- Job: turned by finger and thumb, it tightens one string of a ukulele and holds it when let go.
- Datum: middle of the thread, on the worm's axis.
- Wheel: 18 teeth, module 0.4, 20° pressure angle, profile shift 0.25, 3.6 mm wide; its axis is 6.2 mm away.
- Bearings: two 3.9 mm bores in 1.2 mm brackets whose inner faces are 11.15 mm apart. Each bore is open toward the wheel, so that the shaft goes in sideways; its mouth is then pinched to 3.4 mm. The brackets must also take the thrust.
- Button: ABS, moulded on from 17 mm outward and centred at 24 mm.
- Turning the button anticlockwise, seen from its end, must move the meshing teeth toward it.
- Load: 60 N along the axis. Effort at the button 0.15 N m at most.
- Greased; 200,000 a year.

Holding without a lock calls for a small lead angle, so the thread has one start. The wheel's pitch radius of 3.6 mm and its profile shift of 0.1 mm leave 2.5 mm of the centre distance, so the worm's pitch diameter is 5 mm. With a lead of 1.26 mm the angle is 4.6°, and friction above about 0.08 stops the string from driving it back. The required direction makes the thread left-handed.

With a friction of 0.15, the thread takes 60 × 2.5 × tan 13.7° = 37 N mm, a collar about 22 N mm and the bores about 9 N mm: 0.07 N m in all.

Two plain collars, 1 mm thick and 11 mm over their outer faces, take the thrust with 0.15 mm of float. Gaps of 1.5 mm between them and the 6 mm thread let the threading tool run out.

The shaft is 3.8 mm, just under the 4 mm thread root. It ends at 27 mm, well inside the button, and is knurled there for grip. Free-cutting steel suits turning, threading and knurling in one chucking. Nickel plating keeps off rust.

The model, in CadQuery:

```python
"""Worm. One start, left-handed, so that a button turned anticlockwise raises the pitch. Plain collars take the thrust."""

from math import pi, radians, tan
import cadquery as cq

CHAMFER = 0.3
MODULE = 0.4
PRESSURE_ANGLE = 20
TOOTH_DEPTH = 2.25 * MODULE
LEAD = pi * MODULE
ROOT_WIDTH = LEAD / 2 - 2 * (TOOTH_DEPTH - MODULE) * tan(radians(PRESSURE_ANGLE))
WORM_PITCH_D, WORM_LENGTH, WORM_STUB, SHAFT_D = 5, 11, 7.5, 3.8
THREAD_LENGTH, THRUST_COLLAR = 6, 1
WORM_D = WORM_PITCH_D + 2 * MODULE
SHAFT_END = 27


def worm_shaft():
    return (
        cq.Workplane("XY", origin=(0, 0, -WORM_STUB))
        .circle(SHAFT_D / 2)
        .extrude(WORM_STUB + SHAFT_END)  # its knurl is drawn plain
        .edges("%CIRCLE")
        .chamfer(CHAMFER)
    )


root, crest, turns = WORM_D / 2 - TOOTH_DEPTH, WORM_D / 2 + 0.1, round(THREAD_LENGTH / 2 / LEAD) + 1
mouth = ROOT_WIDTH / 2 + (crest - root) * tan(radians(PRESSURE_ANGLE))
helix = cq.Wire.makeHelix(LEAD, LEAD, WORM_PITCH_D / 2, lefthand=True)
groove = (
    cq.Workplane("XZ")
    .polyline([(root, -ROOT_WIDTH / 2), (crest, -mouth), (crest, mouth), (root, ROOT_WIDTH / 2)])
    .close()
    .sweep(cq.Workplane(obj=helix), isFrenet=True)
)
worm = (
    cq.Workplane("XY")
    .cylinder(THREAD_LENGTH, WORM_D / 2)
    .rotate((0, 0, 0), (0, 0, 1), 90)
    .edges("%CIRCLE")
    .chamfer((WORM_D - SHAFT_D) / 2)
)
for turn in range(-turns, turns):
    worm = worm.cut(groove.translate((0, 0, turn * LEAD)))
collars = (
    cq.Workplane("XY")
    .pushPoints([(0, 0, side * (WORM_LENGTH - THRUST_COLLAR) / 2) for side in (1, -1)])
    .cylinder(THRUST_COLLAR, WORM_D / 2)
)

result = worm.union(worm_shaft()).union(collars)
```
